A connecting rod for a toy beam pump: it links a turning crank pin to a rod in the beam's tail, one on each side of the model.

- The two axes are parallel and 62 mm apart.
- On each sits a brass sleeve, 3 mm across and 3.5 mm long, on which this part turns dry. Stops at the sleeve's ends are at least 5 mm across, and a child will push them hard against it. Measured along the axes, the two sleeves may stand up to 2.2 mm out of line with each other.
- Pull: 16 N when someone leans on the model; about 0.5 N while pumping, either way.
- About 70 turns a minute. The crank end turns fully round its pin.
- It must run freely however the builder fits it.
- 40,000 a year, packed loose in a parcel.

Running free matters more than strength here. The stops close on a sleeve 3.5 mm long, so a 2.5 mm sheet between them, which comes 2.3 to 2.7 mm thick, always keeps at least 0.8 mm of side play, however hard they are pushed. That settles laser-cut plywood.

The holes are 3.3 mm, 0.3 mm over the sleeves: loose enough to turn dry, and well under the 5 mm stops that keep the part on. They also let the bar lean about 6 degrees on its sleeves, even in 2.7 mm sheet. Sleeves 2.2 mm out of line over 62 mm ask for 2 degrees, so it still runs free.

The bar is 12 x 72 mm, with 3.5 mm corner radii. Beyond each hole there are 3.35 mm of wood, so a 16 N pull tries to tear out two strips of 3.35 x 2.5 mm at 1 MPa. It could be slimmer by that figure, but a narrow strip of thin plywood snaps easily when it travels loose.

The model, in FreeCAD:

```python
"""Pitman."""

import FreeCAD as App
import Part
from FreeCAD import Vector

PLY = 2.5  # as gauged: each batch, 2.3 to 2.7 thick, is cut to its own figure, and a kit comes from one batch
CUT_PLAY = 0.3  # of a cut hole round what only passes through it
PITMAN_L = 62
BUSH_D = 3
PITMAN_W, PITMAN_END, PITMAN_CORNER = 12, 5, 3.5

pitman = Part.makeBox(PITMAN_W, PITMAN_L + 2 * PITMAN_END, PLY, Vector(-PITMAN_W / 2, -PITMAN_END, 0))
upright = [e for e in pitman.Edges if abs(e.BoundBox.ZLength - PLY) < 0.01]
pitman = pitman.makeFillet(PITMAN_CORNER, upright)
for y in (0, PITMAN_L):
    pitman = pitman.cut(Part.makeCylinder((BUSH_D + CUT_PLAY) / 2, PLY + 2, Vector(0, y, -1)))

result = pitman
Part.show(result)
```
